- Keeps mud out of a needle bearing, and the needles in their cup before assembly.
- Datum: the open end of the cup; outward is away from its floor.
- Cup: 22 mm bore. Outside it is 25 mm across for the last 2 mm, with a groove 0.3 mm deep from 0.9 to 2.0 mm behind the datum, then steps up to 27 mm.
- The needles fill the ring between 16.94 and 22 mm and end 0.5 mm behind the datum.
- The lip runs on a ground steel land, 20 mm across, from 0.3 to 6.8 mm outward. The shaft joint rocks on it, 20 degrees each way.
- Cup and seal are pressed together through a 26.97 mm bore.
- Old grease must be able to get out when new is pumped in.
- Wet and dusty, -20 to +70 °C.
- 80,000 a year.

Plain nitrile rubber, compression moulded, does this without a steel case: the cup's step supports it.

A skirt reaches back 1.9 mm over the cup's end. Its 24.4 mm bore grips the 25 mm step by 0.3 mm a side, and a small bead inside snaps into the groove. The outside is 26 mm, so even stretched on the step it is narrower than the bore it passes through.

A web 1.4 mm thick covers the cup's mouth down to 20.6 mm. It overlaps the needle ring, so the needles can't slide out. Its bore is 0.3 mm a side wider than the 20 mm land at the datum and tapers into the lip, down to the land's own diameter 1.25 mm outward.

From the web the lip slants outward to 3 mm from the datum and narrows to 19.4 mm, 0.3 mm a side under the land. Pointing away from the bearing, it lifts for grease from inside and closes against dirt. The core forms the whole inside up to the end of the lip, so no parting line crosses the sealing edge.

The part in CadQuery (millimetres):

```python
"""Cup seal. Its skirt snaps into the groove of the cup, whose mouth lies on z = 0; its web keeps the needles in."""

import cadquery as cq

CUP_STEP_D, CUP_STEP, BARB, BARB_GROOVE = 25, 2, 0.3, 1.1  # the seal's seat
SHOULDER_D = 20
SQUEEZE, LIP, LIP_EDGE, HEEL_GAP = 0.3, 1.1, 0.5, 0.3
SEAL_D, SEAL_SKIRT, SEAL_WEB, SEAL_HEIGHT, SEAL_R = 26, 1.9, 1.4, 3, 0.8

r, grip, catch = SEAL_D / 2, CUP_STEP_D / 2 - SQUEEZE, BARB_GROOVE - CUP_STEP
lip, heel = SHOULDER_D / 2 - SQUEEZE, SHOULDER_D / 2 + HEEL_GAP

result = (
    cq.Workplane("XZ")
    .moveTo(heel, 0)
    .lineTo(grip, 0)
    .lineTo(grip, catch)
    .lineTo(grip - BARB, catch)
    .lineTo(grip - BARB, catch - BARB)
    .lineTo(grip, -SEAL_SKIRT)
    .lineTo(r, -SEAL_SKIRT)
    .lineTo(r, SEAL_WEB - SEAL_R)
    .tangentArcPoint((-SEAL_R, SEAL_R))
    .lineTo(heel + LIP, SEAL_WEB)
    .lineTo(lip + LIP, SEAL_HEIGHT)
    .lineTo(lip, SEAL_HEIGHT)
    .lineTo(lip, SEAL_HEIGHT - LIP_EDGE)
    .close()
    .revolve(360, (0, 0), (0, 1))
)
```
